The tray is the underside of a pool robot and holds its dirt: at least 3 litres, 4 kg wet, 60 N with the water round it. One person unlatches it and lifts the robot off.

From the robot's middle at floor level (x along travel, y across, z up), it meets the shell at z 93, with ends at x ±227. Tracks begin at y ±142, and axle mounts come down to z 82 along both sides. A filter frame lies at z 70.5, with a foam strip 6 × 5 mm under it. Four latches, 34 mm wide, turn on 3 mm pins at x ±219.5, y ±94.5, z 116, in shell channels 43 mm wide; sprung balls hold them shut or 12° open. The balls are 3 mm across and stand at x ±221.2, z 97 when shut. Each end of the shell has a round notch, 17 mm in radius about y 0, z 88, for a tab that centres the tray. Two rubber flaps, 44 × 160 mm, cover the inlets, and brush bars screw under the ends at z 44, x ±203, y ±48 and ±126. Water must drain outside the dirt. Floor clearance is at least 20 mm; 2,000 a year.

PP suits a part that is knocked about, soaked and emptied daily, and one moulding can hold floor, dirt wall and latch ears. The ears are drilled and reamed in a jig, because pins and detents need true holes.

The floor is at z 24 and ramps up to z 44 at the ends for the brush bars. An inner wall, 379 × 253 mm on its middle line, encloses about 3.7 litres. Its top at z 67 squeezes the 5 mm foam to 3.5 mm. The drain slots lie in the ends, outside that wall, so water leaves and dirt stays. The slots start at z 52, so about 0.2 litres stays in the gap round the wall and is tipped out with the dirt.

Two inlets of 150 × 24 mm rise in chimneys to z 40, which give the flaps a seat above the floor. The long sides stop at z 80 to pass under the axle mounts.

Ears 3.5 mm thick leave 0.5 mm beside each latch. Their chamfered tips lead the tray into the shell's channels.

CAD program (build123d, mm):

```python
"""Tray."""

import functools
from math import radians, tan
from build123d import *

SIDE, END = Plane.XZ, Plane.YZ
WALL, DRAFT = 3, 0.6
PILOT = {2.9: 2.3, 3.5: 2.8, 4.2: 3.3, 4.8: 3.8}  # cored holes for thread-forming screws
SEAM_Z, END_X, SHELL_Y = 93, 227, 138.5
ARCH_X = 216
STEP_Y = 132
DOME_Y = 124.5
CHANNEL_Y, CHANNEL_W, CHANNEL_X = 94.5, 43, 212
NOTCH_R = 17
NOTCH_Z = 88
TRAY_RIM, TRAY_KNEE, TRAY_CHIN, TRAY_RAMP, TRAY_FLOOR = 80, (226, 68), (217, 44), (176, 148), 24
EAR_T, EAR_TOP, EAR_LEAD = 3.5, 122, (2.5, 4)
LATCH_PIN = (219.5, 116)
LATCH_FACE = 226.5
LATCH_SWING = 12
PIN_SEAT = 2.95
PLUNGER = (221.2, 97)
DETENT_D = 2.3
LATCH_PLAY = 0.5  # the tray hangs this far under the shell, so that every hook can pass over its ledge
DRAINS = [(48, 5, 52, 72), (128, 9, 56, 68)]  # y, width, foot and top of the slots in each end
INLET, INLET_L, INLET_W, INLET_TOP = (80, 38), 150, 24, 40
FLAP_SCREWS = [(INLET[0] + 22, INLET[1] + y) for y in (-60, 0, 60)]
BIN_SIZE, BIN_R, BIN_T, BIN_TOP = (379, 253), 10, 2.2, 67  # the wall round the dirt; the drains lie outside it
BAR_SCREWS = [(203, y) for y in (-126, -48, 48, 126)]


def lean(height, draft=DRAFT):
    """How far a drafted face moves over this height."""
    return abs(height) * tan(radians(draft))


def mirrored(half):
    """The corners of a right half, and those of the left half on the way back."""
    return [*half, *((-c[0], *c[1:]) for c in reversed(half) if c[0])]


def figure(corners):
    """A sketch through corners (x, y); a third number rounds that corner."""
    if sum(a[0] * b[1] - a[1] * b[0] for a, b in zip(corners, [*corners[1:], corners[0]])) < 0:
        corners = corners[::-1]
    with BuildSketch() as sketch:
        Polygon(*[c[:2] for c in corners], align=None)
        for x, y, radius in (c for c in corners if len(c) > 2):
            fillet(sketch.vertices().sort_by_distance((x, y, 0))[0], radius)
    return sketch.sketch


def oblong(length, width, radius=0, at=(0, 0)):
    """A sketch of a rectangle, with round corners if it has a radius."""
    with BuildSketch() as sketch:
        with Locations(at):
            if 2 * radius >= width:
                SlotOverall(length, width)
            elif radius:
                RectangleRounded(length, width, radius)
            else:
                Rectangle(length, width)
    return sketch.sketch


def prism(sketch, z0, z1, draft=DRAFT, on=Plane.XY):
    """The sketch at z0, drawn out to z1 and narrowing by the draft on the way."""
    face = sketch.face()
    face = face if face.normal_at().Z * (z1 - z0) > 0 else -face
    with BuildPart() as part:
        extrude(on.offset(z0) * face, amount=abs(z1 - z0), taper=draft)
    return part.part


def turned(corners, at=(0, 0), on=Plane.XY):
    """A round solid from the corners (radius, z) of its half section."""
    with BuildPart() as part:
        revolve(Plane.XZ * figure(corners), axis=Axis.Z)
    return on * Pos(*at) * part.part


def post(diameter, z0, z1, at=(0, 0), on=Plane.XY, draft=DRAFT):
    """A round post or core pin: this diameter at z0, narrowing toward z1."""
    return turned([(0, z0), (diameter / 2, z0), (diameter / 2 - lean(z1 - z0, draft), z1), (0, z1)], at, on)


def hole(diameter, z0, z1, at=(0, 0), on=Plane.XY):
    """A straight round solid: a short hole, a seat or a pin."""
    return post(diameter, z0, z1, at, on, 0)


def pilot(screw, z0, z1, at=(0, 0), on=Plane.XY):
    """The cored hole for a thread-forming screw that enters at z0, with its lead-in."""
    way, radius, taper = (1 if z1 > z0 else -1), PILOT[screw] / 2, lean(z1 - z0) / 2
    return turned([(0, z0), (radius + 0.5, z0), (radius + taper, z0 + 0.5 * way), (radius - taper, z1), (0, z1)], at, on)


@functools.cache
def tray_body(inset=0):
    """The tray as one solid; with an inset, the room in it."""
    side = figure(mirrored([(TRAY_RAMP[1], TRAY_FLOOR, 20), (TRAY_RAMP[0], TRAY_CHIN[1], 8), TRAY_CHIN, (*TRAY_KNEE, 70), (END_X, SEAM_Z), (END_X + 0.2, SEAM_Z + 10)]))
    with BuildSketch() as view:
        offset(side, amount=-inset, kind=Kind.INTERSECTION) if inset else add(side)
    top, wall = SEAM_Z + inset, inset * EAR_T / WALL
    with BuildPart() as part:
        add(prism(view.sketch, -END_X, END_X, 0, SIDE))
        add(prism(oblong(3 * END_X, 2 * (SHELL_Y - inset)), top, 0), mode=Mode.INTERSECT)
        if not inset:
            fillet([e for e in part.edges() if abs(e.center().Y) > DOME_Y and e.center().Z < top - 1], 2)
        width = CHANNEL_W - 1 - 2 * EAR_T + 2 * wall + 2 * lean(SEAM_Z - TRAY_FLOOR)
        channel = oblong(40, width, at=(CHANNEL_X - lean(SEAM_Z - TRAY_FLOOR) - inset + 20, 0))
        with PolarLocations(0, 2), Locations((0, -CHANNEL_Y), (0, CHANNEL_Y)):
            add(prism(channel, TRAY_FLOOR, top + 1), mode=Mode.SUBTRACT)
    return part.part


def tray_cutout():
    """The tray's sides are low, to pass under the axles."""
    return prism(figure(mirrored([(ARCH_X - 0.5, TRAY_RIM, 4), (ARCH_X, SEAM_Z + 5)])), STEP_Y, SHELL_Y + 60, 0, SIDE)


def drains():
    """The slots in one end of the tray."""
    return [prism(oblong(width, top - foot, 1, (side * y, (foot + top) / 2)), END_X + 2, BAR_SCREWS[0][0] + 7, on=END) for y, width, foot, top in DRAINS for side in (-1, 1)]


def bin_plan(grow=0):
    """The middle line of the wall round the dirt, or one that lies this much further out."""
    return oblong(BIN_SIZE[0] + 2 * grow, BIN_SIZE[1] + 2 * grow, BIN_R + grow)


def bin_ring(width, z0, z1, draft=DRAFT, grow=0):
    """A wall on that line, this wide at z0 and narrowing toward z1."""
    with BuildPart() as part:
        add(prism(bin_plan(grow + width / 2), z0, z1, draft))
        add(prism(bin_plan(grow - width / 2), z0, z1, -draft), mode=Mode.SUBTRACT)
    return part.part


def tray_blank():
    """The tray as moulded, before its ears are drilled."""
    floor, span = TRAY_FLOOR + WALL, (CHANNEL_W - 1) / 2
    with BuildPart() as dirt_wall:
        add(bin_ring(BIN_T, BIN_TOP, TRAY_FLOOR, -DRAFT))
        add(tray_body(WALL / 2), mode=Mode.INTERSECT)
    ear = figure([(CHANNEL_X + 0.5, SEAM_Z), (LATCH_FACE, SEAM_Z), (LATCH_FACE - 0.4, EAR_TOP, 4), (CHANNEL_X + 1, EAR_TOP, 2)])
    with BuildPart() as lug:
        add(prism(ear, -EAR_T, EAR_T, 0, SIDE))
        add(prism(oblong(3 * END_X, EAR_T), SEAM_Z, EAR_TOP), mode=Mode.INTERSECT)
    with BuildPart() as ears:  # their outer tips lead the tray into the shell's channels
        with Locations((0, EAR_T / 2 - span), (0, span - EAR_T / 2)):
            add(lug.part)
        add(prism(figure(mirrored([(span + 1, SEAM_Z), (span, EAR_TOP - EAR_LEAD[1]), (span - EAR_LEAD[0], EAR_TOP)])), CHANNEL_X, END_X, 0, END), mode=Mode.INTERSECT)
    with BuildPart() as tab:  # fills the shell's notch and centres the tray
        add(hole(2 * (NOTCH_R - LATCH_PLAY - 0.2), CHANNEL_X, END_X, (0, NOTCH_Z), END))
        add(prism(oblong(WALL - 0.1, 4 * NOTCH_R, at=(END_X - WALL / 2, 0)), SEAM_Z, EAR_TOP), mode=Mode.INTERSECT)
    with BuildPart() as part:
        add(tray_body())
        add(tray_body(WALL), mode=Mode.SUBTRACT)
        add(dirt_wall.part)
        with PolarLocations(0, 2):
            add(tray_cutout(), mode=Mode.SUBTRACT)
            add(tab.part)
            add(drains(), mode=Mode.SUBTRACT)
            with Locations((0, -CHANNEL_Y), (0, CHANNEL_Y)):
                add(ears.part)
            add(prism(oblong(INLET_W + 2 * WALL, INLET_L + 2 * WALL, 5, INLET), floor - 1, INLET_TOP))  # inlet chimney
            add(prism(oblong(INLET_W, INLET_L, 2, INLET), TRAY_FLOOR, INLET_TOP), mode=Mode.SUBTRACT)
            with Locations(*FLAP_SCREWS):
                add(post(8, floor - 1, INLET_TOP))
                add(pilot(3.5, INLET_TOP, floor), mode=Mode.SUBTRACT)
            with Locations(*BAR_SCREWS):
                add(post(8, TRAY_CHIN[1] + 1, TRAY_CHIN[1] + 15))
                add(pilot(3.5, TRAY_CHIN[1], TRAY_CHIN[1] + 13), mode=Mode.SUBTRACT)
    return part.part


DETENTS = [PLUNGER, tuple(Vector(LATCH_PIN) + (Vector(PLUNGER) - LATCH_PIN).rotate(Axis.Z, -LATCH_SWING))[:2]]

with BuildPart() as part:
    add(tray_blank())
    with PolarLocations(0, 2), Locations((0, -CHANNEL_Y), (0, CHANNEL_Y)):
        add([hole(d, -CHANNEL_W / 2, CHANNEL_W / 2, at, SIDE) for d, at in ((PIN_SEAT, LATCH_PIN), *((DETENT_D, at) for at in DETENTS))], mode=Mode.SUBTRACT)

result = part.part
```
